Where a spindle motor's shaft leaves its front bracket, coolant must be kept from the bearing at up to 12,000 rpm without wear; the maker needs 3,000 of these seals a year. From the shaft's shoulder at z = 0, the part sits on a 52.05 mm seat that ends at z 12, in a bracket whose stepped bore is 77 mm from z 5 to 9 and 65 mm from z 9 to 14. A groove in the bracket between 82 and 132 mm diameter, with its floor at z 8, gives a puller access, and nothing may stand ahead of z = 0, where a pulley may seat.

A rubbing lip would wear at this speed, so I let a spinning disc throw the coolant off and a stepped gap stop the rest.

The part is turned from C45 in three steps of 4 mm, at 88, 76 and 64 mm diameter. The two smaller steps run inside the bracket's bores with 0.5 mm radial clearance, and overlap them by 3 mm each. Axial gaps are 1 mm. The large disc covers the mouth and reaches over the groove, so a puller's claws find 4 mm behind it.

The 52 mm bore is 0.05 mm under the seat. At 12,000 rpm the bore sees about 21 MPa and opens by only 0.005 mm, so the press fit holds without a screw or key. The steps' outer corners and the bore's ends have 0.4 mm chamfers.

CAD program (OpenSCAD, mm):

```openscad
// Slinger.

$fn = 180;

EDGE_BREAK = 0.4;  // on machined edges that a hand meets
SLINGER_D = [88, 76, 64];
SLINGER_STEP = 4;
SLINGER_BORE = 52;

module slinger_section() {
    bore_r = SLINGER_BORE / 2;
    length = len(SLINGER_D) * SLINGER_STEP;

    polygon(concat(
        // bottom face
        [
            [bore_r + EDGE_BREAK, 0],
            [SLINGER_D[0] / 2 - EDGE_BREAK, 0],
            [SLINGER_D[0] / 2, EDGE_BREAK]
        ],
        // steps, each with its upper edge broken
        [
            for (i = [0 : len(SLINGER_D) - 1])
                let (r = SLINGER_D[i] / 2, top = (i + 1) * SLINGER_STEP)
                each concat(
                    i > 0 ? [[r, i * SLINGER_STEP]] : [],
                    [[r, top - EDGE_BREAK], [r - EDGE_BREAK, top]]
                )
        ],
        // bore
        [
            [bore_r + EDGE_BREAK, length],
            [bore_r, length - EDGE_BREAK],
            [bore_r, EDGE_BREAK]
        ]
    ));
}

rotate_extrude() slinger_section();
```
